When a child holds the toy's wheel, the drive must slip instead of stripping. This pinion is the driven half of that clutch.

It turns on a fixed 2.0 steel pin and rests on a plastic seat, 4.4 across, which is our z 0. Its teeth drive a nylon gear of 24 teeth, module 0.5, 20° pressure angle, profile shift −0.25, on a pin 8.5 mm away. That gear lies from z 0.15 to 1.65 and should turn 2.4 times slower.

A nylon worm wheel on the same pin drives you. Its end face, 6.3 across, is at z 4.95. It has two crossed grooves, 0.8 deep, 2.0 wide at the mouth and 0.4 at the bottom, with 45° flanks. A spring pushes it toward you with 1.2 N, which rises to 1.8 N when the worm wheel is pushed back by 0.8. Slip should come at about 5 mN m, at up to 290 rpm. We make 200,000 a year.

Slipping means plastic sliding on plastic under load, so I use acetal against the nylon neighbours. It is moulded in two plates, parted between teeth and collar.

The ratio gives 10 teeth. So few are undercut at the root, and shifting the profile by +0.25 lessens that. The gear's −0.25 cancels that and keeps the 8.5 mm distance. The root is then 4.0 mm across and leaves 0.95 mm of wall round the 2.1 bore. At slip the teeth carry 5 mN m ÷ 2.5 mm = 2 N.

The teeth run on up to a collar, 6.4 across and 1 mm thick, which sits 2.3 mm above the gear and so can't touch it. Two crossed ridges on the collar fill the worm wheel's grooves. Acetal on nylon has a friction of about 0.2, which on 45° flanks raises the torque by (1 + 0.2) ÷ (1 − 0.2) = 1.5. As the ridges start to turn in the grooves, they touch only at their outer ends, 3 mm from the axis, and they let go when they have pushed the worm wheel back 0.8 mm, against 1.8 N. That takes 1.8 × 3 × 1.5 = 8.1 mN m, well over the 5 you want. Before this is made, the spring must be changed to a softer one, with 0.7 N at rest and 1.1 N when pushed back 0.8 mm, which gives 1.1 × 3 × 1.5 = 5 mN m; the pinion stays as it is. A low ring under the teeth bears on the seat.

The part in CadQuery (millimetres):

```python
"""Clutch pinion. The seat, z 0 in the brief, is at z = -7.55 here."""

import math
import cadquery as cq

RIB = 1.0
DRAFT = 0.7
LEAD_IN = 0.3
END_PLAY = 0.15
MODULE, PRESSURE_ANGLE, SHIFT, BACKLASH = 0.5, 20.0, 0.25, 0.1
PINION_TEETH = 10
GEAR_BORE = 2.1
GEAR_HUB_D = 3.95
FIRST_MESH = (-7.4, -5.9)
CLUTCH_X, CLUTCH_D, DOG_H, DOG_TOP, DOG_ANGLE = -2.6, 6.4, 0.8, 0.4, 45.0
SLOPE = math.tan(math.radians(DRAFT))


def turned(profile):
    """Revolves an outline of (radius, z) about the upright axis."""
    return cq.Workplane("XZ").polyline(profile).close().revolve(360, (0, 0), (0, 1))


def boss(d, root, tip):
    """A drafted round from z = root to z = tip."""
    r = d / 2 - abs(tip - root) * SLOPE
    return turned([(0, root), (d / 2, root), (r, tip), (0, tip)])


def bore(d, mouth, floor):
    """A hole with a lead-in at its mouth."""
    start = mouth + math.copysign(LEAD_IN, floor - mouth)
    return turned([(0, mouth), (d / 2 + LEAD_IN, mouth), (d / 2, start), (d / 2, floor), (0, floor)])


def teeth(plane, count, shift):
    """An involute gear's outline, with a tooth on +X."""
    pitch_r = MODULE * count / 2
    base_r = pitch_r * math.cos(math.radians(PRESSURE_ANGLE))
    root_r, tip_r = pitch_r - MODULE * (1.25 - shift), pitch_r + MODULE * (1 + shift)
    thick = MODULE * (math.pi / 2 + 2 * shift * math.tan(math.radians(PRESSURE_ANGLE))) - BACKLASH / 2
    involute = lambda r: math.tan(a := math.acos(min(base_r / r, 1))) - a
    half = lambda r: thick / (2 * pitch_r) + involute(pitch_r) - involute(r)
    at = lambda r, angle: (r * math.cos(angle), r * math.sin(angle))
    start_r, step = max(base_r, root_r), 2 * math.pi / count
    radii = [start_r + (tip_r - start_r) * k / 3 for k in range(4)]
    outline = plane.moveTo(*at(root_r, -half(root_r)))
    for middle in (k * step for k in range(count)):
        rising = [at(r, middle - half(r)) for r in radii]
        falling = [at(r, middle + half(r)) for r in reversed(radii)]
        if root_r < start_r:
            outline = outline.lineTo(*rising[0])
        outline = (
            outline.spline(rising[1:], includeCurrent=True)
            .threePointArc(at(tip_r, middle), falling[0])
            .spline(falling[1:], includeCurrent=True)
        )
        if root_r < start_r:
            outline = outline.lineTo(*at(root_r, middle + half(root_r)))
        outline = outline.threePointArc(at(root_r, middle + step / 2), at(root_r, middle + step - half(root_r)))
    return outline.close()


def dogs():
    """Two crossed ridges on the clutch's face"""
    top = DOG_TOP / 2
    foot = top + DOG_H / math.tan(math.radians(DOG_ANGLE))
    profile = [(-foot, CLUTCH_X), (foot, CLUTCH_X), (top, CLUTCH_X + DOG_H), (-top, CLUTCH_X + DOG_H)]
    along_y = cq.Workplane("XZ").polyline(profile).close().extrude(CLUTCH_D, both=True)
    along_x = cq.Workplane("YZ").polyline(profile).close().extrude(CLUTCH_D, both=True)
    disc = cq.Workplane("XY").workplane(offset=CLUTCH_X).circle(CLUTCH_D / 2).extrude(DOG_H)
    return along_y.union(along_x).intersect(disc)


pinion = teeth(cq.Workplane("XY").workplane(offset=FIRST_MESH[0]), PINION_TEETH, SHIFT).extrude(
    CLUTCH_X - RIB - FIRST_MESH[0]
)
clutch = cq.Workplane("XY").workplane(offset=CLUTCH_X - RIB).circle(CLUTCH_D / 2).extrude(RIB)

result = (
    pinion.union(clutch)
    .union(dogs())
    .union(boss(GEAR_HUB_D, FIRST_MESH[0], FIRST_MESH[0] - END_PLAY))
    .cut(bore(GEAR_BORE, FIRST_MESH[0] - END_PLAY, CLUTCH_X + DOG_H))
)
```
